This shaft carries the crank and the driven pulley of a scroll saw at up to 1,600 rpm. Distances run from its crank end.

- Crank hub: 10.05 mm blind bore, 0 to 11.5 mm, M4 set screw at 5.5 mm.
- Pulley: 10.05 mm bore, 11.5 to 35 mm, M4 set screw at 16 mm, in line with the first.
- Two ball bearings, 10 mm bore, 6 mm wide: 35 to 41 mm and 57 to 63 mm. The inner rings are 13.5 mm outside, and the outer rings begin at 13.7 mm.
- A dust cap leaves free space up to 67.5 mm.

The link pulls on the crank with up to 120 N, either way, 18 mm beyond the crank end. Allow for 0.72 N m of torque. The shaft is pressed into the bearings from the cap's side and must locate itself against the outer one. We need 12,000 a year.

Bending decides the diameter check. At the middle of the first bearing the link's 120 N acts on a lever of 56 mm: 6.7 N m on a 10 mm round shaft is 68 MPa. Torsion adds under 4 MPa. That is modest for bolt steel 23MnB4, which I choose because it can be cold headed.

Heading gives the shoulder without turning a whole bar down from 13.4 mm. The head is 13.4 mm across, so it bears on the bearing's inner ring and stays clear of the outer one. It is 3 mm thick and ends 1.5 mm short of the cap.

The shank is 63 mm long and ground for the bearings. A single flat, 0.8 mm deep and 20 mm long, is milled from the crank end and serves both set screws. It stops 15 mm short of the first bearing, so the seats stay fully round. A 0.5 mm chamfer starts the shaft into the bores.

CAD program (CadQuery, mm):

```python
"""Crank shaft."""

import cadquery as cq

SHAFT_D = 10
SHAFT_LENGTH = 63
SHAFT_FLAT = 0.8
FLAT_LENGTH = 20

shaft = (
    cq.Workplane("XY")
    .circle(SHAFT_D / 2)
    .extrude(SHAFT_LENGTH)
    .faces("<Z")
    .chamfer(0.5)
)

head = (
    cq.Workplane("XY", origin=(0, 0, SHAFT_LENGTH))
    .circle(6.7)
    .extrude(3)
    .faces(">Z")
    .edges()
    .fillet(0.5)
)

flat = (
    cq.Workplane("XY")
    .moveTo(-5, SHAFT_D / 2 - SHAFT_FLAT)
    .lineTo(5, SHAFT_D / 2 - SHAFT_FLAT)
    .lineTo(5, 6)
    .lineTo(-5, 6)
    .close()
    .extrude(FLAT_LENGTH)
)

result = shaft.union(head).cut(flat)
```
